The outer end of a wagon's axle bearing needs a closure that keeps grease in and hose water out, and holds the outer ring against 12 kN of outward thrust. Depths are from the housing's front face.

The housing bore is 165.03. The outer ring's front is 21 deep, and it must not be squeezed. The roller cage, 159 across, starts at 22. A clamp plate of 134 turns with the axle, its front 3 deep. Six M10 threads lie on a 200 circle at 0, 45, 135, 180, 225 and 315 degrees; the face is plain at top and bottom. Guide shoes limit the diameter to 232 and stand 8 proud.

A frame plate lies 14.7 in front, with a window up to 125 above the axle; the housing can rise 33 and shift 1.5 outward. A grease nipple M10 x 1, with a 15 mm cap, must be reached through that window. The closure has to come off after years in the wet. 100 a year.

Flange, spigot and seal groove share one axis, so I turn the cap from a slice of S355 bar and drill it in a jig.

The flange is 222 mm across and 8 thick, level with the shoes, so it passes behind the frame plate as the housing rises. The spigot is 164.9 mm and reaches 20.6 deep. That leaves 0.4 mm before the outer ring: the ring is held but never squeezed. Its rim takes the thrust at 12,000 N on about 990 mm², or 12 MPa. Inside, it is bored 148 mm to clear the clamp plate, and 160 over the last 8 mm to stay off the cage.

An O-ring of 4 mm cord sits in a groove of 158.6 mm, squeezed by about 20% in the bore. The nipple is 68 mm above the centre, so at full travel its cap still shows in the window. At top and bottom I tap two M10 holes. Screws run in there press on the plain face and push a stuck cap off.

CAD program (build123d, mm):

```python
"""Bearing cap. z = 0 lies on the housing's front face and z points outward, so depths are negative."""

import math
from build123d import *

CLEAR = {4: 4.5, 8: 9, 10: 11, 12: 13.5, 16: 17.5, 20: 22}
BOX_DEEP = 48
NIPPLE_D = 10
BEARING_OD = 165
OUTER_W = 54
OUTER_ABUTMENT = 160
CAP_D, CAP_T, CAP_BORE, CAP_MOUTH, CAP_FLOAT, CAP_PLAY = 222, 8, 148, 8, 0.4, 0.1
CAP_SCREW, CAP_PCD, CAP_NIPPLE_Y = 10, 200, 68
RING_GROOVE = (158.6, 5.4)
RING_Z = -7
EDGE = 1


def corners_at(*points):
    return [v for v in vertices() if any(abs(v.X - x) + abs(v.Y - y) < 0.01 for x, y in points)]


def turned(*points):
    """A round piece from its section, (diameter, z) or (diameter, z, corner radius)."""
    with BuildPart(mode=Mode.PRIVATE) as piece:
        with BuildSketch(Plane.XZ):
            Polygon(*[(p[0] / 2, p[1]) for p in points], align=None)
            for d, z, r in (p for p in points if len(p) == 3):
                fillet(corners_at((d / 2, z)), r)
        revolve(axis=Axis.Z)
    return piece.part


CAP_HOLES = [(CAP_PCD / 2 * math.cos(math.radians(a)), CAP_PCD / 2 * math.sin(math.radians(a))) for a in (0, 45, 135, 180, 225, 315)]  # the heads stay inside the frame plate's window, below its upper edge, as the housing rises
JACK_HOLES = [(0, -CAP_PCD / 2), (0, CAP_PCD / 2)]  # tapped, for two screws that push the cap off
CAP_SPIGOT, CAP_REACH = BEARING_OD - CAP_PLAY, BOX_DEEP - OUTER_W / 2 - CAP_FLOAT
CAP_HOLLOW = [(OUTER_ABUTMENT, -CAP_REACH), (OUTER_ABUTMENT, CAP_MOUTH - CAP_REACH), (CAP_BORE, CAP_MOUTH - CAP_REACH), (CAP_BORE, 0, 1.2)]  # its mouth clears the cage

groove, wide = RING_GROOVE
with BuildPart() as cap:
    add(turned((0, 0), *CAP_HOLLOW[::-1], (CAP_SPIGOT - EDGE, -CAP_REACH), (CAP_SPIGOT, EDGE - CAP_REACH),
               (CAP_SPIGOT, RING_Z - wide / 2), (groove, RING_Z - wide / 2), (groove, RING_Z + wide / 2), (CAP_SPIGOT, RING_Z + wide / 2),
               (CAP_SPIGOT, 0, 0.4), (CAP_D, 0), (CAP_D, CAP_T - EDGE), (CAP_D - 2 * EDGE, CAP_T), (0, CAP_T)))
    with Locations(CAP_HOLES):
        Hole(CLEAR[CAP_SCREW] / 2)
    with Locations(JACK_HOLES):
        Hole(CAP_SCREW / 2)
    with Locations((0, CAP_NIPPLE_Y)):
        Hole(NIPPLE_D / 2)

result = cap.part
```
